The post hangs under a swivel and carries a vacuum gripper to one side and a handle to the other. It must also store vacuum, because the tool has no room for a tank.

Datum: its top face, on the swivel's axis; the gripper lies toward −x.
- A steel flange sits on top.
- Two steel side plates, 76.2 mm apart and 101.6 mm high, are fixed to its flanks, centred 614.65 mm down.
- A handle is clamped round it, centred 284.65 mm down.
- Two G1/4 steel sockets, 19 mm across, sit on the −x face 526.65 and 590.65 mm down.
- Plates 4.76 mm thick close it inside, 22 mm from each end.
- It stores at least 2.5 l at −80 kPa, airtight.
- Bending: 0.5 kN·m about y.
- 60 a year.

A square tube does all three jobs: flat flanks for the side plates, corners that stop the handle from turning, and a closed room inside. The side plates' spacing fixes its width at 76.2 mm.

I take a 3.175 mm wall in S235. Bending gives about 24 MPa, and the vacuum about 19 MPa at the edges of the flat walls, so a thicker wall would only add weight to the arm.

The tube is sawn to 652.75 mm, which brings its end level with the gripper axis plus half its own width. Between the closing plates lie 599 mm of bore, 2.9 l.

Two 10 mm holes through the −x wall open into the sockets. They are smaller than the sockets' threads, so the wall stays whole under the welds. Nothing else pierces the tube: each further hole would be a possible leak.

The model, in build123d:

```python
"""Tool post. Hangs from z = 0."""

from build123d import *

MEDIUM_T = 12.7
TUBE = 76.2
TUBE_R = 7
ARM_WALL = 3.175
DISC_T = 9.3  # plate, ground on both faces
JAW_LUG_Z = 2
GUIDE_L = 40
BRACKET_Z = JAW_LUG_Z + GUIDE_L
COLLAR_Z = -DISC_T / 2 - BRACKET_Z
ROLL_DOWN = 674
POST_TOP = COLLAR_Z - MEDIUM_T
TOOL_POST_L = ROLL_DOWN + TUBE / 2 + POST_TOP
POST_PORT_D = 10
EJECTOR_H = 88
EJECTOR_AT = (160, 32)
EJECTOR_SCREWS = [(-55, -28), (55, -28)]
GRIP_VALVE_T = 34.5
NX = (-1, 0, 0)
PY = (0, 1, 0)
PZ = (0, 0, 1)
NZ = (0, 0, -1)
EJECTOR_PORTS = {"supply": (-44, EJECTOR_H / 2, 32, PY, 8), "vacuum": (20, EJECTOR_H / 2 + 12, 14, NZ, 12), "control": (-10, 30, 0, NZ, 4)}
GRIP_VALVE_PORTS = {"cups": (-10, -4, 8, NZ, 12), "reserve": (-38, 20, 8, NZ, 12), "grip": (-58, 64, 0, NZ, 4), "release": (-44, 54, 0, NZ, 4), "control": (35, 58, 0, NZ, 4),
                    "cups sense": (-38, 14, GRIP_VALVE_T, PZ, 4), "reserve sense": (-38, -14, GRIP_VALVE_T, PZ, 4)}
GRIP_VALVE_AT = (EJECTOR_AT[0], EJECTOR_AT[1] + EJECTOR_SCREWS[0][1])
DOWN = (Align.CENTER, Align.CENTER, Align.MAX)
CUT = Mode.SUBTRACT


def facing(point, way):
    return Plane(point, z_dir=way).location


def drilled(places, d, depth):
    with Locations(*places):
        Cylinder(d / 2, depth, align=DOWN, mode=CUT)


def tube_section(plane, wall):
    with BuildSketch(plane) as section:
        RectangleRounded(TUBE, TUBE, TUBE_R)
        RectangleRounded(TUBE - 2 * wall, TUBE - 2 * wall, TUBE_R - wall, mode=CUT)
    return section.sketch


POST_PORTS = [facing((-TUBE / 2, 0, rise - ROLL_DOWN - POST_TOP), NX)
              for rise in (EJECTOR_AT[1] + EJECTOR_PORTS["vacuum"][1], GRIP_VALVE_AT[1] + GRIP_VALVE_PORTS["reserve"][1])]  # to the ejector and to the grip valve

with BuildPart() as post:
    extrude(tube_section(Plane.XY, ARM_WALL), -TOOL_POST_L)
    drilled(POST_PORTS, POST_PORT_D, ARM_WALL)

result = post.part
```
